Background: a toy robot drums because push rods lift its arms from inside. This part turns the left rod's lift into arm swing. Distances are from the arm's axis, which runs across the body, and outward from the robot's middle.

- The rod has a flat 12.4 mm head, 10.6 mm out and about 9 mm ahead. It rests 7.9 mm below the axis and lifts 3 mm, twice a second. The arm should swing by at least 12 degrees. The body turns 19 degrees either way above the rod, so the head's middle shifts to between 7.4 and 12.6 mm out and 5.5 and 12.5 mm ahead.
- If a child holds the arm down, the rod still rises. The force must stay under 5 N and nothing may break.
- A spring, 4 mm across, pushes forward with 0.3 N, 7 mm above the axis and 10.6 mm out. Over it the body has a stop, 5 mm behind the axis and from 9.6 mm above it, which must halt the arm at 20 degrees of swing.
- The body holds it endways between faces at 5.5 and 13.8 mm, and has bores further out, which narrow from 6.1 mm at 13.8 to 5.8 mm at 30.
- The arm goes on from outside at 31.4 mm. It needs a set angle and a 2.2 x 8 mm screw.
- 50,000 a year.

The arm held down decides the design. The lift has to go somewhere, so the finger on the rod is a spring. I mould the whole part in acetal, which flexes repeatedly and slides well on the rod's head.

The finger is a hairpin, 1.2 mm thick and 5 mm wide. It runs 21.7 mm forward and folds back to a rounded tip 9 mm ahead of the axis. It gives the full 3 mm at about 3.6 N. The bend is 12.1 mm from the tip, so the stress there is 3.6 x 12.1 / 1.2 = 36 MPa, and about a fifth more on the inside of the bend, which acetal can stand. In normal play the tip starts 0.1 mm above the head, and its lever grows from 9 to 10.6 mm as it rises, so 3 mm of lift swings the arm about 17 degrees, less some 2 for the finger's own bend.

Finger, tail and shaft are one piece, so no joint can slip. The hub fills the space between the body's faces with 0.2 mm at each end. The shaft narrows with the bores, from 5.9 to 5.4 mm, and stays 0.2 mm under them. It ends in two flats 4.4 mm apart, which set the arm's angle, and has a pilot hole for the screw. A small cone on the tail finds the spring.

The part in build123d (millimetres):

```python
"""Left rocker."""

from math import hypot, radians, tan
from build123d import *

RIB = 1.2
DRAFT = 0.6
SCREW_L = 8
PILOT = 1.7
KEY_FLATS = 4.4
ARM_X = (31.4, 38.8)
ROD_X = 10.6
ROCKER_TIP, ROCKER_TAIL, ROCKER_TOP, ROCKER_WIDE = (9, -6.8), 7, 11.4, 5
ROCKER_HUB_D, ROCKER_X, ARM_SHAFT_D = 7.4, (5.7, 13.6, 35.6), 5.9  # the hub's two faces, and the shaft's end
HAIRPIN_L, HAIRPIN_GAP, HAIRPIN_Z = 21.7, 3.3, -1.2  # the rocker's finger gives by the rod's whole lift, at 3.6 N, when the arm is held down
CUT = Mode.SUBTRACT
AXES = {"x": lambda u, v, w: Vector(w, u, v), "y": lambda u, v, w: Vector(u, w, v), "z": lambda u, v, w: Vector(u, v, w)}


def lean(angle):
    return tan(radians(angle))


def box(u0, u1, v0, v1, r=0):
    """Corners (u, v, radius) of a rectangle."""
    return [(u0, v0, r), (u1, v0, r), (u1, v1, r), (u0, v1, r)]


def normals(corners):
    """The inward normal of the side that follows each corner."""
    sides = list(zip(corners, corners[1:] + corners[:1]))
    way = 1 if sum(a[0] * b[1] - a[1] * b[0] for a, b in sides) > 0 else -1
    return [Vector(a[1] - b[1], b[0] - a[0]).normalized() * way for a, b in sides], way


def inset(corners, by):
    """The outline moved inward by one distance, or by one for each side."""
    by = by if isinstance(by, list) else [by] * len(corners)
    inward, way = normals(corners)
    moved = []
    for k, (u, v, r) in enumerate(corners):
        m, n, a, b = inward[k - 1], inward[k], by[k - 1], by[k]
        bend = m.X * n.Y - m.Y * n.X
        shift = n * (a + b) / 2 if r is None else Vector(a * n.Y - b * m.Y, b * m.X - a * n.X) / bend
        moved.append((u + shift.X, v + shift.Y, r and max(r - (a + b) / 2 * (1 if bend * way > 0 else -1), 0.25)))
    return moved


def outline(corners, place):
    """A closed wire with rounded corners; a radius of None is as large as its sides allow."""
    points, count = [Vector(u, v) for u, v, _ in corners], len(corners)
    sides = [points[(k + 1) % count] - points[k] for k in range(count)]
    half = [tan(radians(sides[k - 1].get_angle(sides[k])) / 2) for k in range(count)]
    wish = [(r or 0) * h for (_, _, r), h in zip(corners, half)]
    fits = [min(1, 0.98 * sides[k].length / (wish[k] + wish[(k + 1) % count] + 1e-9)) for k in range(count)]
    legs = [wish[k] * min(fits[k - 1], fits[k]) for k in range(count)]
    legs = [0.8 * min(sides[k - 1].length - legs[k - 1], sides[k].length - legs[(k + 1) % count]) if corners[k][2] is None else legs[k] for k in range(count)]
    ways, edges = [s.normalized() for s in sides], []
    at = lambda p: place(p.X, p.Y)
    for k, p in enumerate(points):
        if legs[k]:
            crown = p + (ways[k] - ways[k - 1]).normalized() * legs[k] * (hypot(1, half[k]) - 1) / half[k]
            edges.append(Edge.make_three_point_arc(at(p - ways[k - 1] * legs[k]), at(crown), at(p + ways[k] * legs[k])))
        edges.append(Edge.make_line(at(p + ways[k] * legs[k]), at(points[(k + 1) % count] - ways[k] * legs[(k + 1) % count])))
    return Wire(edges)


def tiers(axis, corners, levels):
    """An outline carried along an axis through (level, inset) pairs."""
    return Solid.make_loft([outline(inset(corners, by), lambda u, v: AXES[axis](u, v, w)) for w, by in levels], ruled=True)


def slab(axis, corners, a, b, draft=0):
    """An outline at level a, extruded to level b, leaning in by draft."""
    if draft:
        return tiers(axis, corners, [(a, 0), (b, abs(b - a) * lean(draft))])
    return Solid.extrude(Face(outline(corners, lambda u, v: AXES[axis](u, v, a))), AXES[axis](0, 0, b - a))


def rod(axis, at, d, a, b, draft=0):
    """A cylinder of diameter d at level a, leaning in by draft toward level b."""
    base, length = Plane(AXES[axis](*at, a), z_dir=AXES[axis](0, 0, b - a)), abs(b - a)
    return Solid.make_cone(d / 2, d / 2 - length * lean(draft), length, base) if draft else Solid.make_cylinder(d / 2, length, base)


def turned(axis, profile, at=(0, 0)):
    """A profile of (radius, level) or (radius, level, corner radius), revolved."""
    section = Face(outline([(*p, 0)[:3] for p in profile], lambda r, w: AXES[axis](at[0] + r, at[1], w)))
    return Solid.revolve(section, 360, Axis(AXES[axis](*at, 0), AXES[axis](0, 0, 1)))


def flats(axis, a, b, play=0.0):
    """All that lies between the two flats of a keyed end, from level a to level b."""
    return slab(axis, inset(box(-9, 9, -KEY_FLATS / 2, KEY_FLATS / 2), -play), a, b, DRAFT)


def keyed_shaft(axis, d, root, key, end):
    """A moulded shaft, d across at its root, with two flats from key on and a pilot for the screw in its end."""
    tip = d / 2 - (end - root) * lean(DRAFT)
    shaft = turned(axis, [(0, root), (d / 2, root), (tip, end - 0.4), (tip - 0.3, end), (0, end)])
    return shaft - [slab(axis, box(-8, 8, -8, 8), key, end) - flats(axis, key, end), rod(axis, (0, 0), PILOT + 0.1, end, end - SCREW_L + 0.4, DRAFT)]


def make_right_rocker():
    """One piece with the arm's shaft, along x: a springy hairpin finger rests on the push rod, the tail takes the spring and meets the stop.
    The hub lies between the body's two faces, and the flats on the shaft set the arm's angle."""
    (y, z), r, (inner, outer, end) = ROCKER_TIP, HAIRPIN_GAP / 2, ROCKER_X
    top, low, bend, sides = HAIRPIN_Z + r, HAIRPIN_Z - r, HAIRPIN_L - RIB, (ROD_X - ROCKER_WIDE / 2, ROD_X + ROCKER_WIDE / 2)
    finger = [(0, top + RIB, 0), (HAIRPIN_L, top + RIB, r + RIB), (HAIRPIN_L, low - RIB, r + RIB), (y + 1, low - RIB, 0.5), (y + 1, z, 0), (y - 1, z, 0), (y - 1, low, 0.8), (bend, low, r), (bend, top, r), (0, top, 0)]
    with BuildPart() as part:
        add([rod("x", (0, 0), ROCKER_HUB_D, ROD_X, face, DRAFT) for face in (inner, outer)])
        add(keyed_shaft("x", ARM_SHAFT_D, outer, ARM_X[0] - 0.1, end))
        add([slab("x", finger, *sides), rod("x", ROCKER_TIP, 2, *sides)])
        add(slab("x", [(-RIB, 1, 0), (2.8, 1, 0), (2.8, 2.6, 0), (0.6, ROCKER_TOP, 0.6), (-RIB, ROCKER_TOP, 0)], *sides))
        add(rod("y", (ROD_X, ROCKER_TAIL), 3, -RIB, -ROCKER_HUB_D / 2, 20))  # finds the spring
        add(rod("x", (0, 0), 3.2, inner, end - SCREW_L - 0.8, DRAFT), mode=CUT)
    return part.part


result = mirror(make_right_rocker(), Plane.YZ)
```
